Inside a solvent bottle's neck, this piece holds a 3.2 mm dip tube to the underside of a PTFE cap body. Its 1/4-28 UNF port lies 9.8 mm from the cap's axis and, measured from the mouth, is threaded to 9.4 mm, narrows from 5.5 mm at 10.8 mm in a cone of 30° to the axis and stops the tube at 13.4 mm. The neck's bore may be only 27 mm, which leaves 3.7 mm round the port's axis, and fingers reach in only from the collar's mouth, 17.5 mm below the port. It meets water, methanol and acetonitrile, needs about 0.1 N m to seal, and is wanted 10,000 times a year.

Two limits shape it: 3.7 mm of radius, and a grip that must be far from the thread.

The head is 7 mm across, which leaves 0.2 mm to the narrowest neck, and reaches 17 mm below the port. Its last 8 mm is a hexagon, 6 mm across flats and 6.9 mm over corners, so it comes out of the same 7 mm rod. PTFE suits the liquids; the piece is sawn, turned and milled, with no mould to pay for.

The nose tapers at 20° to the axis and touches the 30° cone only at its tip. There a 0.25 mm wall closes on the tube. The head's shoulder is still 2.4 mm clear at first touch, so the nose takes the force. PTFE threads are weak: yield is estimated near 0.17 N m, so tightening must be gentle.

The bore is 3.3 mm over all 29.3 mm of length, which leaves 0.05 mm all round the tube. At 3.2 mm, the tube's own size, the tube would have no play to slide through and the fitting none to turn on it.

The part in build123d (millimetres):

```python
"""Lower fitting. Holds a dip tube. z = 0 is the port's mouth; in use +Z points down, out of the port."""

from math import radians, tan
from build123d import *

UNF_D = 6.35
TAP_DRILL = 5.5
LOWER_SCREW = 8
RUN_OUT = 1.4
CONE_ANGLE = 30
TUBE_BORE = 3.3  # a 3.2 tube slides through, and the fitting turns on it
LOWER_KNOB_D, LOWER_KNOB_Z, LOWER_KNOB_TOP, HEX_AF, HEX_L = 7, 2.4, 17, 6, 8
THREAD_LEAD, NOSE_D, NOSE_TIP_D, NOSE_ANGLE = 0.5, 5.2, 3.8, 20


def turned(*outline, arc=360):
    """A solid of revolution about Z from corners (r, z) or (r, z, fillet); part of a turn is centred on +X."""
    with BuildPart() as solid:
        with BuildSketch(Plane.XZ.rotated((0, 0, -arc / 2))) as section:
            Polygon(*[corner[:2] for corner in outline], align=None)
            for r, z, radius in (corner for corner in outline if len(corner) == 3):
                fillet(section.vertices().sort_by_distance((r, z))[0], radius)
        revolve(axis=Axis.Z, revolution_arc=arc)
    return solid.part


def cone_depth(screw, d):
    """How deep the cone has narrowed to diameter d, in a port whose screw goes in so far."""
    return screw + 2 * RUN_OUT + (TAP_DRILL - d) / 2 / tan(radians(CONE_ANGLE))


def screw_end(screw, tip_d=NOSE_TIP_D, angle=NOSE_ANGLE):
    """(radius, z) corners from the tip of a nose that sits in its port's cone to the start of the thread."""
    tip = -cone_depth(screw, tip_d)
    return [(tip_d / 2, tip), (NOSE_D / 2, tip + (NOSE_D - tip_d) / 2 / tan(radians(angle))),
            (UNF_D / 2 - THREAD_LEAD, -screw - THREAD_LEAD), (UNF_D / 2, -screw)]


tip = -cone_depth(LOWER_SCREW, NOSE_TIP_D)
with BuildPart() as fitting:
    add(turned((0, tip), *screw_end(LOWER_SCREW), (UNF_D / 2, LOWER_KNOB_Z), (LOWER_KNOB_D / 2, LOWER_KNOB_Z),
               (LOWER_KNOB_D / 2, LOWER_KNOB_TOP - HEX_L), (0, LOWER_KNOB_TOP - HEX_L)))
    with BuildSketch(Plane.XY.offset(LOWER_KNOB_TOP)):
        RegularPolygon(HEX_AF / 2, 6, major_radius=False)
    extrude(amount=-HEX_L)
    Hole(TUBE_BORE / 2)

result = fitting.part
```
